In a machine's control box, a row of rail-mounted devices stands on a shelf and is wired from the rear. Something has to hold their DIN rail upright.

- The shelf has two M4 threads, 380 apart, 21.5 behind the plane of the rail's back.
- The rail is 400 long, with its centre line 79 above the shelf. It has two 4.5 holes, 380 apart, in line with the threads.
- The devices and their end clamps fill 355 of its length, roughly in the middle. The tallest is 125 high, and the deepest stands 115 out from the rail.
- The box is 212 high inside. The row goes in through its rear opening, which is 158 high and starts 4 above the shelf.
- Rail and devices weigh 1.8 kg. Plugs are pushed in from the rear, up to 111 above the shelf; allow 50 N.
- The row is put together outside and then set in as a unit.
- The box is dry. 120 a year.

One folded angle holds the whole row, so it can be put together on the bench and lifted in. It is 420 wide, with an upright 150 high and a foot 32 deep. The upright backs even the tallest device, which ends at 141.5, and passes the rear opening with 8 to spare.

The foot points to the rear, where the fitter works. Its two 4.5 holes are 380 apart, so the screws stand beyond the end clamps and a driver reaches them with every device in place.

A plug pushed in with 50 N at a height of 111 bends the fold with 5.6 N m. Only the two screws hold the foot down, and a plug near the row's end leaves nearly all of that to one of them. Spread at 45 degrees from the screw's head, it reaches some 40 of the fold. In 2.5 sheet the section modulus there is 40 x 2.5² / 6 = 42 mm³, which gives 133 MPa at most, just under the 140 at which soft steel sheet yields.

Two 6 holes in the upright take M4 rivet nuts for the rail, as 2.5 sheet holds under four turns of thread. DX51D comes zinc coated, so after laser and press brake the plate is finished.

CAD program (CadQuery, mm):

```python
"""Control plate. z = 0 is the shelf, y points to the rear, and the rail's back lies on y = 2.5."""

import cadquery as cq


def pm(size, middle=0):
    return (middle - size, middle + size)


CLEAR = {3: 3.4, 4: 4.5, 5: 5.5, 6: 6.6, 8: 9, 10: 11}
RIVET_HOLE = {4: 6, 5: 7}
SHELF_Z = 1021
CONTROL_W = 420
DIN_Z = 1100
CONTROL_SCREW_XS = pm(CONTROL_W / 2 - 20)
CONTROL_FOOT_HOLE = 24


def angle_sheet(width, foot, height, t):
    """Sheet folded square: a foot along +y on z = 0, and an upright on y = 0."""
    return (
        cq.Workplane("YZ")
        .polyline([(0, 0), (foot, 0), (foot, t), (t, t), (t, height), (0, height)])
        .close()
        .extrude(width / 2, both=True)
        .edges(cq.selectors.NearestToPointSelector((0, t, t)))
        .fillet(t)
        .edges(cq.selectors.NearestToPointSelector((0, 0, 0)))
        .fillet(2 * t)
    )


plate = angle_sheet(CONTROL_W, 32, 150, 2.5)

foot_holes = (
    cq.Workplane("XY")
    .pushPoints([(x, CONTROL_FOOT_HOLE) for x in CONTROL_SCREW_XS])
    .circle(CLEAR[4] / 2)
    .extrude(2.5)
)
rivet_holes = (
    cq.Workplane("XZ")
    .pushPoints([(x, DIN_Z - SHELF_Z) for x in CONTROL_SCREW_XS])
    .circle(RIVET_HOLE[4] / 2)
    .extrude(-2.5)
)

result = plate.cut(foot_holes).cut(rivet_holes)
```
